- Side member of the carriage that presses on a load's top in a pallet inverter. Datum: the wall's front face (forward is negative) and the middle of the clamp arm's height.
- The arm, a tube 120 mm high, lies along its inner side from -1,340 to +130 mm.
- A cross-beam ends against it, from +130 to +230 mm and from 80 mm below to 120 mm above the datum.
- Two guide rollers have 45 mm studs at +63 mm, 170 mm below and 340 mm above. They run beside the plate, with the middle of their treads 26 mm from its outer face.
- Load per side: 10.5 kN upward at -620 mm, balanced by the lifting screws at +305 mm. Each roller then takes 19 kN fore or aft. Short peaks are a third higher.
- It moves in a wall slot with 27 mm between the arm's side and the slot's edge. Below the slot, anything beyond the arm must stay behind the wall's 3 mm sheet.
- 24 a year.

Arm, brace and roller upright all lie in one plane, so one 20 mm S355 plate can be all three. It is laser cut with its stud holes and welded to arm and beam. At 20 mm it leaves 7 mm to the slot's edge.

Forward of the wall the plate tapers from 330 mm high to the arm's 120 mm. A triangular opening leaves a brace about 100 mm deep. At the wall the moment is 10.5 x 0.62 = 6.5 kN m; over 220 mm between arm and brace this is 30 kN, or 15 MPa in the brace.

The upright is 105 mm wide and starts 10 mm behind the wall's face, so it slides behind the sheet with 7 mm to spare. Below the beam, 19 kN acts 80 mm from the full plate: 41 MPa in bending. It also acts 36 mm outside the plate's middle and twists the upright with 0.68 kN m: about 55 MPa in shear. Together this is about 105 MPa, at the peak 140, against a yield of 345.

Stud holes are 45.3 mm, with about 29 mm of steel at the sides. Around the beam's end, 10 mm of plate at the back and bottom takes the welds.

The part in build123d (millimetres):

```python
"""Clamp cheek. Arm, brace and roller upright in one plate; the origin lies on the wall's face, level with the arm's middle."""

from build123d import *

SKIN_T = 3
MAST = (120, 50, 15)
MAST_BACK = SKIN_T + MAST[0]
CLAMP_ARM = (80, 120, 4)
CLAMP_ARM_Z = 2890
CLAMP_FRONT = -1340
CLAMP_BEAM, CLAMP_BEAM_Y, CLAMP_BEAM_Z = (100, 200, 6), 180, 2910
CHEEK_T = 20
BRACE_Z, BRACE_FORK_Y, CHEEK_TOP = (3060, 3160), -700, 3290
CHEEK_FOOT = 2660
MAST_ROLLER_Z = (2720, 3230)
MAST_STUD = 45
MAST_MID_Y = SKIN_T + MAST[0] / 2

half, back = CLAMP_ARM[1] / 2, CLAMP_BEAM_Y + CLAMP_BEAM[0] / 2 + 10
low, high = CLAMP_BEAM_Z - CLAMP_ARM_Z - CLAMP_BEAM[1] / 2 - 10, CLAMP_BEAM_Z - CLAMP_ARM_Z + CLAMP_BEAM[1] / 2
foot, under, over, top = (z - CLAMP_ARM_Z for z in (CHEEK_FOOT, *BRACE_Z, CHEEK_TOP))
with BuildPart() as cheek:
    with BuildSketch():
        Polygon((CLAMP_FRONT, -half), (10, -half), (10, foot), (MAST_BACK - 8, foot), (MAST_BACK - 8, low), (back, low), (back, high),
                (MAST_BACK - 8, over), (MAST_BACK - 8, top), (10, top), (10, over), (CLAMP_FRONT, half), align=None)
        Polygon((10, half), (10, under), (BRACE_FORK_Y, half + 6), (BRACE_FORK_Y, half), align=None, mode=Mode.SUBTRACT)
        with Locations(*[(MAST_MID_Y, z - CLAMP_ARM_Z) for z in MAST_ROLLER_Z]):
            Circle(MAST_STUD / 2 + 0.15, mode=Mode.SUBTRACT)
    extrude(amount=CHEEK_T)

result = cheek.part
```
